Design the paddle by which a fingertip opens a cabinet door's slam latch. It rocks on a rod in the latch's housing and draws back a sprung bolt.

From the rod's axis, x runs toward the bolt's tip and z into the cabinet:

- Rod: steel, 2.5 mm diameter, along y.
- Housing face, to be flush with the paddle: z = -4.75.
- Well for the paddle: 24 wide from x = -22.5 to 6, then 16.8 wide to x = 23.5. Floor at z = 6.8 in a middle strip 16.8 wide from x = -20 to 23.5, with ledges at z = 4 beside it in the wide part. For the fingertip it is sunk to z = 8.8 from x = -20 to -11.6.
- A slot in the floor, x = 2 to 11 and 5.6 wide, leads to the bolt.
- Bolt: the wall to be pushed toward -x is at x = 8, from z = 8.8 to 14.5, in a pocket 8 wide.
- Draw the bolt back at least 4 mm against springs that rise to 11 N.
- Leave room for a fingertip at the -x end.
- Handled daily, indoors, in view. 2,000 a year.

A visible plate, two bearings and a finger in one small piece suit a zinc die casting, chromed for the hand.

The plate is 2 mm thick and runs from x = -14 to 22. It is 22.8 mm wide at the pull end and 15.2 mm beyond, which leaves 0.6 to 0.8 mm at its sides. The pull end stops 8.5 mm short of the well's end, and a fingertip goes in there. Pressing the other end works too.

Two ears, 2.6 mm thick, are drilled 2.6 mm for the rod after casting, so the bore needs no slide in the die.

The finger stands 9.5 mm from the axis in both x and z and has a rounded tip. The long end meets the well's floor after about 25°. By then the tip has moved 9.5 - (9.5 cos 25° - 9.5 sin 25°) = 4.9 mm, against the 4 mm asked. Walls have draft, and the roots are rounded by 0.4 mm.

CAD program (build123d, mm):

```python
"""Latch paddle.

The rod's axis lies at x = 0, z = 1.25 here, so each z is 1.25 more than in the brief.
"""

from build123d import *

SHEET = 1.5
DRAFT = 0.5
SIDES = (-1, 1)
CUP_W = 32
BEZEL_T = 2
ROD_D = 2.5
ROD_BORE = 2.6
PADDLE_EAR_Y, PADDLE_EAR_T = 9.2, 2.6
FINGER_X = 9.5
FINGER_Z = 10.75
FINGER_T = 3


def outline(*corners):
    """A polygon; a corner (x, y, r) is rounded."""
    with BuildSketch() as sketch:
        Polygon(*[c[:2] for c in corners], align=None)
        for x, y, r in (c for c in corners if len(c) == 3):
            fillet(sketch.vertices().sort_by_distance((x, y, 0))[0], r)
    return sketch.sketch


def rect(x0, x1, y0, y1, r=0):
    with BuildSketch() as sketch:
        with Locations(((x0 + x1) / 2, (y0 + y1) / 2)):
            Rectangle(abs(x1 - x0), abs(y1 - y0))
        if r:
            fillet(sketch.vertices(), r)
    return sketch.sketch


def patch(wide, long, at=(0, 0), r=0):
    return rect(at[0] - wide / 2, at[0] + wide / 2, at[1] - long / 2, at[1] + long / 2, r)


def discs(d, *places):
    with BuildSketch() as sketch:
        with Locations(*places):
            Circle(d / 2)
    return sketch.sketch


def prism(sketch, start, end, plane=Plane.XY):
    """A sketch on a plane, extruded between two offsets from it."""
    with BuildPart() as part:
        with BuildSketch(plane.offset(start)):
            add(sketch)
        extrude(amount=end - start)
    return part.part


def across(sketch, width, plane=Plane.XY):
    return prism(sketch, -width / 2, width / 2, plane)


def drafted(sketch, start, end, draft=DRAFT, plane=Plane.XY):
    """As prism, true to size at the start and narrowing toward the end."""
    with BuildPart() as part:
        extrude(sketch, amount=abs(end - start), taper=draft)
    shape = part.part if end > start else part.part.mirror(Plane.XY)
    return shape.moved(plane.offset(start).location)


def round_roots(builder, r):
    """Fillets all that stands on the floor of the part being built."""
    floor = builder.faces().filter_by(Plane.XY).sort_by(Axis.Z)[1]
    fillet([edge for root in floor.inner_wires() for edge in root.edges()], r)


def paddle_casting():
    half = FINGER_T / 2
    plan = outline((-14, -11.4, 2), (3.5, -11.4, 1), (3.5, -7.6, 0.5), (22, -7.6, 1), (22, 7.6, 1), (3.5, 7.6, 0.5), (3.5, 11.4, 1), (-14, 11.4, 2))
    with BuildPart() as paddle:
        add(drafted(plan, -SHEET, -SHEET - BEZEL_T, 3))
        add([drafted(patch(5.6, PADDLE_EAR_T, (0, j * PADDLE_EAR_Y)), -SHEET, ROD_D + 1.2, 1.5) for j in SIDES])
        add(drafted(patch(FINGER_T + 0.2, 4.2, (FINGER_X, 0)), -SHEET, FINGER_Z))
        round_roots(paddle, 0.4)
        add(across(discs(2 * half - 0.04, (FINGER_X, FINGER_Z)), 3.9, Plane.XZ))
    return paddle.part


casting = paddle_casting()
far = ROD_BORE

with BuildPart() as part:
    add(casting)
    for j, d in zip(SIDES, (ROD_BORE, far)):
        add(prism(discs(d, (0, ROD_D / 2)), 0, -j * CUP_W / 2, Plane.XZ), mode=Mode.SUBTRACT)

result = part.part
```
